Hose jets and coarse dirt must be kept off the balls of a conveyor bearing by a stiff cover on each side, which also carries a bonded rubber lip reaching to the turning inner ring, 34 mm across. Distances run from the plane of the ball centres: the outer ring has a 44 mm bore, a groove 46.7 mm across from 5.7 to 7.1 mm, a 46.2 mm mouth outside that and its face at 7.5 mm, which the cover shouldn't pass, while the ball cage turns inside up to 4.7 mm. Once fitted it stays for the bearing's life, through daily washing, and the yearly need is 40,000.

The cover needs stiffness in very little depth and must not rust: 0.3 mm stainless 304 strip, blanked, drawn and pierced.

The rim is drawn straight at 45.9 mm, which passes the 46.2 mm mouth. After fitting it is rolled into a bead of 0.8 mm radius that spreads to 46.72 mm, slightly tight in the groove and about 0.25 mm a side larger than the mouth. It seals there and can't come out, with no extra ring or screw.

From the rim the section runs along a channel at 5.7 mm, 1 mm clear of the cage, then rises to a flat crown whose outer face is at 7.4 mm, just inside the ring's face. That step stiffens the thin strip and makes room behind the crown for the rubber. The 35.6 mm bore leaves 0.8 mm to the turning ring, which the lip has to close. Bends are rounded for drawing.

The model, in CadQuery:

```python
"""Shield. Its rim is drawn straight, and rolled into the outer ring's groove after fitting."""

import math
import cadquery as cq

GROOVE_D = 46.7
GROOVE_Z = 5.7
SHIELD_BORE, CROWN_D, CHANNEL_D, SHIELD_Z, BEAD_R = 35.6, 40.6, 42.4, 7.4, 0.8
SHIELD_T, SHIELD_BEND = 0.3, 0.6
RIM_D, RIM_H = 45.9, 3.2  # the rim before it is rolled
BEAD_GRIP = 0.02  # the rim is spread into its groove
rolled = True

top, floor = SHIELD_Z - SHIELD_T / 2, GROOVE_Z + SHIELD_T / 2
bead, rim = (GROOVE_D + BEAD_GRIP) / 2 - BEAD_R, (RIM_D - SHIELD_T) / 2

# centres and radii of the bends between crown and channel
slope = math.atan2(top - floor, (CHANNEL_D - CROWN_D) / 2)
run = SHIELD_BEND * math.tan(slope / 2)
crown_x, crown_z = CROWN_D / 2 - run, top - SHIELD_BEND
channel_x, channel_z = CHANNEL_D / 2 + run, floor + SHIELD_BEND
inner, outer = SHIELD_BEND - SHIELD_T / 2, SHIELD_BEND + SHIELD_T / 2


def crown_end(r):
    """Where the crown's bend of radius r meets the slope."""
    return (crown_x + r * math.sin(slope), crown_z + r * math.cos(slope))


def channel_start(r):
    """Where the slope meets the channel's bend of radius r."""
    return (channel_x - r * math.sin(slope), channel_z - r * math.cos(slope))


# upper face, from the bore outwards
profile = (
    cq.Workplane("XZ")
    .moveTo(SHIELD_BORE / 2, SHIELD_Z)
    .lineTo(crown_x, SHIELD_Z)
    .tangentArcPoint(crown_end(outer), relative=False)
    .lineTo(*channel_start(inner))
    .tangentArcPoint((channel_x, GROOVE_Z + SHIELD_T), relative=False)
)

if rolled:
    bead_z, bead_in = GROOVE_Z + BEAD_R, BEAD_R - SHIELD_T
    c45 = math.cos(math.radians(45))
    profile = (
        profile.lineTo(bead, GROOVE_Z + SHIELD_T)
        .threePointArc(
            (bead + bead_in * c45, bead_z + bead_in * c45), (bead - bead_in, bead_z)
        )
        .lineTo(bead - BEAD_R, bead_z)
        .threePointArc(
            (bead + BEAD_R * c45, bead_z + BEAD_R * c45), (bead, GROOVE_Z)
        )
    )
else:
    profile = (
        profile.lineTo(rim - SHIELD_BEND, GROOVE_Z + SHIELD_T)
        .tangentArcPoint((rim - SHIELD_T / 2, channel_z), relative=False)
        .lineTo(rim - SHIELD_T / 2, GROOVE_Z + RIM_H)
        .lineTo(rim + SHIELD_T / 2, GROOVE_Z + RIM_H)
        .lineTo(rim + SHIELD_T / 2, channel_z)
        .tangentArcPoint((rim - SHIELD_BEND, GROOVE_Z), relative=False)
    )

# lower face, back to the bore
shield = (
    profile.lineTo(channel_x, GROOVE_Z)
    .tangentArcPoint(channel_start(outer), relative=False)
    .lineTo(*crown_end(inner))
    .tangentArcPoint((crown_x, SHIELD_Z - SHIELD_T), relative=False)
    .lineTo(SHIELD_BORE / 2, SHIELD_Z - SHIELD_T)
    .close()
    .revolve(360, (0, 0, 0), (0, 1, 0))
)

result = shield
```
